A belt guard has a 44 mm hole in its face opposite each pulley, so that the pulley's end bolt can be reached without taking the guard off. Design the cover for that hole.

All sizes are from the pulley's axis and the outer surface of the guard's face, which is 2 mm sheet. Four M4 threads sit behind the face on a 76 mm circle, for 10 mm long screws. Cooling slots in the face begin at 50 mm radius and must stay open. The bolt's head spins at up to 3,600 rpm, with its end 3.6 mm below the outer surface. The sheet can flex, so I want at least 8 mm between head and cover.

Expect 200 N from a boot or a branch, plus wet grass. It should stick out as little as possible. Quantity: 400 a year.

The cover has to be hollow over the bolt, and flat where it seats. A pressed cup would need a die, which 400 a year does not pay for. Turned from 6061-T6 bar it takes one short lathe job and some drilling, and the aluminium does not rust at the screws.

The recess is 44 mm across, like the hole, and 6 mm deep. With the 3.6 mm already there, the spinning head has 9.6 mm of room. A 3 mm roof over it brings the height to 9 mm.

The flange is 94 mm across, so its edge stops 3 mm short of the cooling slots. It is 4 mm thick: with the 2 mm face, a 10 mm screw still has 4 mm for its thread. Four 4.5 mm holes lie on the 76 mm circle. The dome narrows from 54 to 48 mm, which gives branches a slope to slide off.

CAD program (CadQuery, mm):

```python
"""Guard cap. Closes the hole in front of a pulley's end bolt."""

import cadquery as cq

CLEAR = {3: 3.4, 4: 4.5, 5: 5.5, 6: 6.6, 8: 9, 10: 11, 12: 13}  # ISO 273 holes
EDGE = 0.8  # lead-in on turned pieces
CAP_D, CAP_H, CAP_FLANGE, CAP_DOME_D, CAP_ROOM_D, CAP_PCD = 94, 9, 4, 54, 44, 76

room = CAP_H - 3
cap = (
    cq.Workplane("XZ")
    .polyline([
        (0, room),
        (CAP_ROOM_D / 2, room),
        (CAP_ROOM_D / 2, EDGE),
        (CAP_ROOM_D / 2 + EDGE, 0),
        (CAP_D / 2 - EDGE, 0),
        (CAP_D / 2, EDGE),
        (CAP_D / 2, CAP_FLANGE - EDGE),
        (CAP_D / 2 - EDGE, CAP_FLANGE),
        (CAP_DOME_D / 2, CAP_FLANGE),
        (CAP_DOME_D / 2 - 3, CAP_H),
        (0, CAP_H),
    ])
    .close()
    .revolve(360, (0, 0, 0), (0, 1, 0))
)
holes = (
    cq.Workplane("XY")
    .polarArray(CAP_PCD / 2, 45, 360, 4)
    .circle(CLEAR[4] / 2)
    .extrude(CAP_FLANGE)
)

result = cap.cut(holes)
```
